This is the soft part between the wearer's right hip and the rigid side of a powered exoskeleton, and it spreads up to 75 N over about half its length. The rigid side's inner face is 40 mm high, and hollow between rims 2 to 6 mm wide. It is straight for 37 mm, then curves inward on a 67 mm radius through 36° toward the belly and on an 87 mm radius through 32° toward the back. Behind that a waist arm stands up to 5.5 mm outside the same curve, and a reclosable tape bridges the gap; a lumbar pad begins 85° round the curve. At most 10 mm may be lost between these curves and the body, including a 1 mm cloth that is bonded to the outer side. A 38 mm waist strap is sewn to this cloth in front, and to a latch that hooks on the rigid side and takes the strap's pull; the soft part runs on 49 mm past the front curve, under the strap. It gets sweat and frequent washing, and the yearly need is 500.

The latch takes the strap's pull, so this part only has to cushion. I press it from fabric-faced EVA foam, whose closed cells soak up neither sweat nor wash water, in a mould that already has the hip's curve; a flat sheet bent round the 67 mm radius would wrinkle on the side that touches the body.

The foam is 7 mm thick, which makes 8 mm with its cloth. It is 74 mm high near the back and 57 mm at the side of the belly, then narrows to 17 mm at the tip, where the strap runs on alone. The rigid side backs it over about 123 x 40 mm, or 4,900 mm², so 75 N presses with roughly 15 kPa on average, and harder along the rims, because soft foam bridges the hollow poorly. It must be tried on a wearer before the mould is made; if the rims are felt, a stiff sheet 1 mm thick between foam and cloth makes 9 mm in all, which is still within the 10 mm. The upper and lower edges are fully rounded, so that none digs in when the wearer sits. It ends 84° round the rear curve, just short of the lumbar pad. Two shallow creases, 0.8 mm deep, are pressed into the inner face.

The part in build123d (millimetres):

```python
"""Right belt wing.

The origin lies midway between the hips at waist height; x points backward, y to the right and z up.
The rigid side's straight inner face is at y = 171. Heights in WING and CREASES are 437 more than z.
"""

import math
from functools import cache
from itertools import pairwise
from build123d import *

DRUM_Y = 169.5
WAIST_Z = 437
RIM_Z = 1.5
BRACKET_T = 13
BRACKET_Y = DRUM_Y + RIM_Z + BRACKET_T / 2
FLAT_X = (8, 45)
FRONT_R = 73.5
FRONT_TURN = 36
REAR_R = 93.5
BELT_T, SHELL_T, BELT_TIP, PAD_SECTIONS = 8, 1, 36, 56      # foam and its cloth shell together
WING = ((0, 390, 457), (9, 386, 460), (70, 394, 460), (125, 399, 460), (190, 404, 461), (226, 404, 461), (239, 407, 458), (245, 415, 450), (247, 424, 441))     # along, bottom, top
WEBBING_T = 1.2
FRONT_STRAP_R = 110
CREASES, CREASE_R, CREASE_DEPTH = (((186, 453), (149, 408)), ((46, 455), (46, 396))), 4, 0.8       # pressed into the wing's inner face; each end is along, height


def sin(a):
    return math.sin(math.radians(a))


def cos(a):
    return math.cos(math.radians(a))


def polar(r, a, z=0):
    return Vector(r * cos(a), r * sin(a), z)


def run(move):
    return math.radians(abs(move[0])) * move[1] if isinstance(move, tuple) else move


def station(path, s, left=0):
    """Point and heading at the distance s along a path, shifted to its left."""
    point, heading, moves = path
    for move in moves:
        step = min(s, run(move))
        if isinstance(move, tuple):
            turn, r = move[0] * step / run(move), math.copysign(move[1], move[0])
            point, heading = point + polar(r, heading + 90) + polar(r, heading + turn - 90), heading + turn
        else:
            point = point + polar(step, heading)
        s -= step
    return point + polar(s, heading) + polar(left, heading + 90), heading


def place_on(path, s, left=0, z=0):
    point, heading = station(path, s, left)
    return Location((point.X, point.Y, z), (0, 0, heading))


def blend(rows, count, gauge):
    """Rows at even steps on smooth curves that pass through the given rows and never overshoot; gauge counts the columns that measure a step."""
    steps = [math.dist(a[:gauge], b[:gauge]) for a, b in pairwise(rows)]
    rates = [[(v - u) / h for u, v in zip(a, b)] for (a, b), h in zip(pairwise(rows), steps)]
    slopes = [rates[0], *([2 * p * q / (p + q) if p * q > 0 else 0 for p, q in zip(a, b)] for a, b in pairwise(rates)), rates[-1]]
    out = []
    for i in range(count):
        s, k = i * sum(steps) / (count - 1), 0
        while k < len(steps) - 1 and s > steps[k]:
            s, k = s - steps[k], k + 1
        t, h = s / steps[k], steps[k]
        out.append([(1 + 2 * t) * (1 - t) ** 2 * a + t * (1 - t) ** 2 * h * p + t * t * (3 - 2 * t) * b + t * t * (t - 1) * h * q
                    for a, b, p, q in zip(rows[k], rows[k + 1], slopes[k], slopes[k + 1])])
    return out


def pad(path, left, thickness, rows, edge=True):
    """A pad that stands along a path, shifted to its left; rows are (along, bottom, top). Foam has round edges; its cloth shell, square ones."""
    sections = []
    for s, bottom, top in blend(rows, PAD_SECTIONS, 3):
        point, heading = station(path, s, left)
        plane = Plane(point + Vector(0, 0, (bottom + top) / 2), x_dir=(0, 0, 1), z_dir=polar(1, heading))
        r = thickness / 2
        a = (top - bottom) / 2 - r * edge
        ends = [Edge.make_three_point_arc((k * a, -r), (k * (a + r), 0), (k * a, r)) if edge else Edge.make_line((k * a, -r), (k * a, r)) for k in (1, -1)]
        sections.append(plane * Wire([Edge.make_line((-a, -r), (a, -r)), ends[0], Edge.make_line((a, r), (-a, r)), ends[1]]))
    return Solid.make_loft(sections)


BELT_INSET, WING_START = (BRACKET_T + BELT_T) / 2, 6
WING_PATH = (Vector(FLAT_X[1], BRACKET_Y - REAR_R) + polar(REAR_R - BELT_INSET, WING_START), 90 + WING_START,
             [(90 - WING_START, REAR_R - BELT_INSET), FLAT_X[1] - FLAT_X[0], (FRONT_TURN, FRONT_R - BELT_INSET), BELT_TIP, (8, FRONT_STRAP_R - (BELT_T + WEBBING_T) / 2)])
WING_ROWS = [(s, bottom - WAIST_Z, top - WAIST_Z) for s, bottom, top in WING]


def wing_crease(start, end):
    """A shallow round groove, which runs out at both ends."""
    sections = []
    for k, depth in enumerate((-0.3, *[CREASE_DEPTH] * 5, -0.3)):
        s, z = (a + (b - a) * k / 6 for a, b in zip(start, end))
        sections.append(place_on(WING_PATH, s, BELT_T / 2 + CREASE_R - depth, z - WAIST_Z) * Wire.make_circle(CREASE_R))
    return Solid.make_loft(sections)


@cache
def make_right_belt_wing():
    with BuildPart() as wing:
        add(pad(WING_PATH, SHELL_T / 2, BELT_T - SHELL_T, WING_ROWS))
        for ends in CREASES:
            add(wing_crease(*ends), mode=Mode.SUBTRACT)
    return wing.part


result = make_right_belt_wing()
```
